- Anchors the rubber tether of a tank's filler cap to the filler neck, so that the cap cannot be lost in the field.
- Datum: the neck's axis, z = 0 at the tank's surface.
- The neck is 113 mm in diameter from z = 11.5 to 25, with a shoulder 114.6 mm wide below. Above z = 25 it is narrower.
- Two catches stand 0.7 mm proud on the +x and -x sides, 22 mm wide. Their flat undersides are at z = 16, and they slope off upward to about z = 20.
- The closed cap's skirt comes down to z = 27.
- The tether is 13 mm wide; its eye takes an M3 screw that lies along x at y = -65, z = 17.
- Load: the hanging cap, and a careless tug.
- Sun and farm chemicals. 3,000 a year.

The catches slope upward and are flat below, so the ring is pushed down over them and locks. It needs a plastic that gives a little and stands the chemicals: polypropylene, moulded, with a wall of about 2.5 mm. Plain polypropylene turns brittle in the sun, so the grade is a black one with a UV stabiliser.

The bore is 113.4 mm at the foot, a loose fit on the neck. Two windows, about 29 x 5 mm at the neck, drop over the catches. Their lower edges lie about 0.1 mm under the catches and hold the ring down against a tug. The windows are 7 mm longer than the catches, so the ring needs no exact aim.

It sits on the shoulder at z = 11.5 and ends at z = 25, 2 mm under the cap's skirt. At the front two ears, 3 mm thick and 13 mm apart, take the tether between them, with 3.4 mm holes drilled in line for the screw. Slides form the windows.

CAD program (CadQuery, mm):

```python
"""Neck ring."""

import cadquery as cq

BORE_DRAFT = 0.55
M3_CLEAR = 3.4
NECK_BASE_R = 56.5
NECK_STEP = 25
RING_BOTTOM, RING_WALL, RING_WINDOW_Z = 11.5, 2.5, 18.5
TETHER_W = 13
TETHER_PIN = (-65, 17)


def ring_window():
    outline = cq.Sketch().rect(30, 6).vertices().fillet(2.9)
    return (
        cq.Workplane("YZ", origin=(-(NECK_BASE_R + 35), 0, RING_WINDOW_Z))
        .placeSketch(outline)
        .extrude(NECK_BASE_R + 35 - 50, taper=0.6)
    )


def make_neck_ring():
    y, z = TETHER_PIN
    base = cq.Workplane("XY", origin=(0, 0, RING_BOTTOM))
    height = NECK_STEP - RING_BOTTOM

    ring = base.circle(NECK_BASE_R + RING_WALL + 0.15).extrude(height, taper=0.6)
    lugs = (
        base.pushPoints([(side * (TETHER_W / 2 + 1.5), y + 2) for side in (1, -1)])
        .rect(3, 13.5)
        .extrude(z + 5 - RING_BOTTOM, taper=0.6)
    )
    bore = base.circle(NECK_BASE_R + 0.2).extrude(height, taper=BORE_DRAFT)
    window = ring_window()
    pin_hole = cq.Workplane("YZ").center(y, z).circle(M3_CLEAR / 2).extrude(12, both=True)

    return (
        ring.union(lugs)
        .cut(bore)
        .cut(window)
        .cut(window.mirror("YZ"))
        .cut(pin_hole)
    )


result = make_neck_ring()
```
